The base of a wheelchair arm support turns on this upright spindle. Heights are from the top face of the block that holds it.

Below: a 17 mm bore, 15 mm deep. Above: a housing from 11.5 to 56 mm with a 6903 bearing (17 × 30 × 7) flush at each end. The inner rings are 21.2 mm across and must be located from below and retained on top. Two cables pass up the middle in a plastic liner of 10 mm outside diameter.

For driving, a 6 mm plunger enters from +x at 39 mm height. Its tip stops 6 mm from the axis, and it pushes sideways with 240 N.

Bending moment is 24 N m in use, and 50 N m when someone leans on the arm. Make 200 a year.

Bending and a hollow centre decide this part. With a 10.1 mm bore for the liner, a 17 mm journal has a section modulus of 422 mm³. That gives 57 MPa in use and 118 MPa under the lean, comfortable for quenched and tempered 42CrMo4. I turn it in one piece and black it.

- The foot is 17.05 mm, a press fit in the 17 mm bore.
- A 21 mm collar from 0 to 11.5 mm seats on the block and carries the lower inner ring without touching the outer one.
- The journal is 16.98 mm, so the bearings slide on and can be held with retaining compound.
- A 16.2 × 1.1 mm groove at 56 mm takes a circlip over the upper ring, with 2.9 mm of shaft beyond it.
- A 6.1 mm cross hole in one wall takes the plunger 2.5 mm deep at its middle, and 1.9 mm at the flanks, which take the push: 240/(6 × 1.9) = 21 MPa, little for this steel.

Both ends of the bore are chamfered for the liner.

The part in FreeCAD (millimetres):

```python
"""Spindle."""

import FreeCAD as App
import Part
from FreeCAD import Vector

SHOULDER_Z = 300  # the arm's shoulder axle above the foot of the chair mount; the negative heights below count from this axle
LEAD = 0.4  # lead-in chamfer of seats and shaft ends
YOKE_TOP = 146
BLOCK_Z = 131
SPINDLE_D, SPINDLE_BORE, SPINDLE_COLLAR, SPINDLE_END, CLIP_GROOVE = 17, 10.1, 21, 4, (16.2, 1.1)
RIM_FLOOR = -142.5
HOUSING_TOP = -98
LOCK_Y = -115
LOCK_PIN = 6


def turned(profile):
    """Half a section, (radius, z), ready to revolve."""
    points = [Vector(r, 0, z) for r, z in profile]
    return Part.Face(Part.makePolygon(points + points[:1]))


def spindle_profile():
    """From the top of the tilt block."""
    r, collar, (groove, wide) = SPINDLE_D / 2 - 0.01, SHOULDER_Z + RIM_FLOOR - YOKE_TOP, CLIP_GROOVE
    foot, clip, bore = BLOCK_Z - YOKE_TOP, SHOULDER_Z + HOUSING_TOP - YOKE_TOP, SPINDLE_BORE / 2
    top, pressed = clip + SPINDLE_END, SPINDLE_D / 2 + 0.025
    return [(bore + LEAD, foot), (pressed - LEAD, foot), (pressed, foot + LEAD), (pressed, 0), (SPINDLE_COLLAR / 2, 0), (SPINDLE_COLLAR / 2, collar),
            (r, collar), (r, clip), (groove / 2, clip), (groove / 2, clip + wide), (r, clip + wide), (r, top - LEAD), (r - LEAD, top),
            (bore + LEAD, top), (bore, top - LEAD), (bore, foot + LEAD)]


spindle = turned(spindle_profile()).revolve(Vector(0, 0, 0), Vector(0, 0, 1), 360)
hole = Part.makeCylinder((LOCK_PIN + 0.1) / 2, SPINDLE_D / 2,
                         Vector(SPINDLE_D / 2, 0, SHOULDER_Z + LOCK_Y - YOKE_TOP), Vector(-1, 0, 0))  # for the swivel lock
spindle = spindle.cut(hole)

result = spindle
Part.show(result)
```
